- One of 42 like sheets that, with one end sheet, build the 21.5 mm iron core of a two-phase stepper motor; 84,000 a year.
- The rotor inside has 50 teeth and measures 25.86 mm; the gap is 0.07 mm. Eight coils must give 1.8° steps.
- Each coil is 2.1 mm deep along the radius, with 1.07 mm of liner and play on both sides of it; its wire is 0.35 mm thick and is wound through the bore.
- The motor is 42 mm square. Four M3 screws pass on a 31 mm square.
- The core is honed and wound before any screw holds it, so the sheets must stay together by themselves.

At this number only stamping makes sense, from 0.5 mm electrical steel. The bore is punched at 25.95 mm and honed in the core to 26 mm, which gives the 0.07 mm gap. Punched at 26 mm it would leave nothing to hone, and honing would widen the gap; 25.95 mm leaves 0.025 mm a side. The end sheet is honed with the others, so its designer is asked to punch its bore at 25.95 mm too. Eight poles stand 45° apart, which is 6.25 rotor teeth, so neighbouring poles sit a quarter tooth apart and step the rotor by 1.8°. Five grooves, 0.95 mm wide and 0.7 mm deep after honing, give each pole six teeth.

The slots are 4.25 mm deep: the coil's 2.1 mm plus a liner on each side. Their 1.4 mm mouths pass the wire. A pole is 3.6 mm wide and its flux splits two ways, so the yoke needs 1.8 mm; it has 2.25 mm at the flats.

Eight half-sheared pegs of 1.4 mm, two beside each screw hole, stand 0.25 mm proud. They are 0.02 mm larger than the pits behind them, so each sheet grips the next. They sit in the corners, clear of the slots. The outline's corners are trimmed to a 50 mm circle.

The model, in CadQuery:

```python
"""Stator lamination, its bore as punched, before the core is honed."""

import cadquery as cq

FRAME = 42  # NEMA 17
HOLE_PITCH = 31  # NEMA 17
SCREW_CLEAR = 3.4
SCREW_HOLES = [(x * HOLE_PITCH / 2, y * HOLE_PITCH / 2) for x, y in ((1, 1), (-1, 1), (-1, -1), (1, -1))]
SHEET = 0.5
STATOR_D, STATOR_BLEND = 50, 3
STATOR_BORE, HONING = 26, 0.025  # the bore as honed in the core, and what the die leaves for that on each side
POLES, POLE_W, POLE_TEETH = 8, 3.6, 6
SHOE, YOKE = 14.5, 18.75  # from the axis to the back of the pole shoes and to the yoke
SLOT_MOUTH = 1.4
ROTOR_TEETH = 50
TOOTH_PITCH = 360 / ROTOR_TEETH
GROOVE_W = 0.95
STATOR_GROOVE_H = 0.7  # from the honed bore
PEG_D, PEG_H, PEG_PRESS = 1.4, 0.25, 0.02  # half-sheared interlocks
STATOR_PEGS = [(sx * x, sy * y) for x, y in ((11.5, 18.5), (18.5, 11.5)) for sx in (1, -1) for sy in (1, -1)]


def octagon(apothem):
    return cq.Workplane("XY").polygon(POLES, 2 * apothem, circumscribed=True).extrude(SHEET)


def slots():
    """The eight winding slots."""
    poles = cq.Workplane("XY").polarArray(YOKE, 0, 360, POLES).rect(YOKE, POLE_W).extrude(SHEET)
    return octagon(YOKE).cut(octagon(SHOE)).cut(poles)


def stator_outline():
    return (
        cq.Workplane("XY")
        .rect(FRAME, FRAME)
        .extrude(SHEET)
        .intersect(cq.Workplane("XY").circle(STATOR_D / 2).extrude(SHEET))
        .edges("|Z")
        .fillet(STATOR_BLEND)
    )


def stator_slots():
    """The winding slots with their mouths, which reach into the bore."""
    mouths = (
        cq.Workplane("XY")
        .polarArray(SHOE, 180 / POLES, 360, POLES)
        .rect(SHOE / 3, SLOT_MOUTH)
        .extrude(SHEET)
    )
    return slots().edges("|Z").fillet(SHEET / 2).union(mouths)


def stator_sheet():
    sheet = (
        stator_outline()
        .cut(cq.Workplane("XY").circle(STATOR_BORE / 2 - HONING).extrude(SHEET))
        .cut(stator_slots())
    )
    # the grooves between the teeth, one of each pole at a time
    for k in range(POLE_TEETH - 1):
        grooves = (
            cq.Workplane("XY")
            .polarArray(STATOR_BORE / 2, TOOTH_PITCH * (k - (POLE_TEETH - 2) / 2), 360, POLES)
            .slot2D(2 * STATOR_GROOVE_H, GROOVE_W)
            .extrude(SHEET)
        )
        sheet = sheet.cut(grooves)
    return sheet.cut(cq.Workplane("XY").pushPoints(SCREW_HOLES).circle(SCREW_CLEAR / 2).extrude(SHEET))


pegs = (
    cq.Workplane("XY", origin=(0, 0, SHEET))
    .pushPoints(STATOR_PEGS)
    .circle((PEG_D + PEG_PRESS) / 2)
    .extrude(PEG_H)
)
peg_sockets = cq.Workplane("XY").pushPoints(STATOR_PEGS).circle(PEG_D / 2).extrude(PEG_H)

result = stator_sheet().union(pegs).cut(peg_sockets)
```
